- Function: the adjusting screw of a violin fine tuner, turned by a separate knob and pushing a lever down.
- Datum: the top of the titanium post that it runs in, measuring downward.
- Post: 2.05 mm plain bore to 4.0 mm, then M2 × 0.4 thread to 8.8 mm. The post's mouth is 2.3 mm across.
- Lever: titanium, with a flat-floored pocket 1.6 mm wide and 0.25 mm deep. The tip must reach from 9.1 to 14.4 mm, and travel must stop there. The floor leans up to 7.5° either way.
- Knob: a 2.00 mm reamed seat, 2.6 mm deep, in a boss 3.4 mm across. It is pressed on and must not slip at 30 N mm.
- Thrust: 32 N, also while turning.
- Sweat and rosin dust; 4,000 a year.

Both the post and the lever are titanium, so a titanium screw could seize at either. Hard-drawn phosphor bronze runs well in them and stands the sweat.

A 3.0 mm hub, 0.6 mm thick, meets the top of the post at full travel. With the tip 14.4 mm below that stop, the screw is 15 mm long under the knob. The hub also takes the push when the knob is pressed on. The spigot is 2.02 mm across, 0.02 mm over its seat, and 2.0 mm long.

The tip is a shallow R3 dome, 1.2 mm across, on a cone that clears the pocket's sides. The dome lets the floor lean without an edge digging in, though it will still bed in a little.

A 2 mm shank this long would bend away from the tool, so it is turned and threaded in three short lengths, each backed by the full bar.

The model, in CadQuery:

```python
"""Thumbscrew: origin on its axis, under the knob, Z up; at full travel the post's top is at Z = -0.6."""

from math import asin, cos, radians, sin, sqrt, tan
import cadquery as cq

SEAT_D = 2.0
SEAT_CHAMFER = 0.1
SPIGOT_D, SPIGOT_L = SEAT_D + 0.02, 2.0  # press fit
HUB_D, HUB_H = 3.0, 0.6  # takes the press's push, and meets the post at full travel
SCREW_D = 2.0
SCREW_L = 15.0
TIP_D, TIP_R, TIP_ANGLE = 1.2, 3.0, 30  # a shallow dome on a cone
TIP_Z = TIP_R - sqrt(TIP_R**2 - TIP_D**2 / 4)
TIP_L = TIP_Z + (SCREW_D - TIP_D) / 2 / tan(radians(TIP_ANGLE))

half_angle = asin(TIP_D / 2 / TIP_R) / 2
tip_mid = (TIP_R * sin(half_angle), TIP_R * (1 - cos(half_angle)) - SCREW_L)

screw = (
    cq.Workplane("XZ")
    .moveTo(0, -SCREW_L)
    .threePointArc(tip_mid, (TIP_D / 2, TIP_Z - SCREW_L))
    .lineTo(SCREW_D / 2, TIP_L - SCREW_L)
    .lineTo(SCREW_D / 2, -HUB_H)
    .lineTo(HUB_D / 2, -HUB_H)
    .lineTo(HUB_D / 2, 0)
    .lineTo(SPIGOT_D / 2, 0)
    .lineTo(SPIGOT_D / 2, SPIGOT_L - SEAT_CHAMFER)
    .lineTo(SPIGOT_D / 2 - SEAT_CHAMFER, SPIGOT_L)
    .lineTo(0, SPIGOT_L)
    .close()
    .revolve(360, (0, 0, 0), (0, 1, 0))
)

result = screw
```
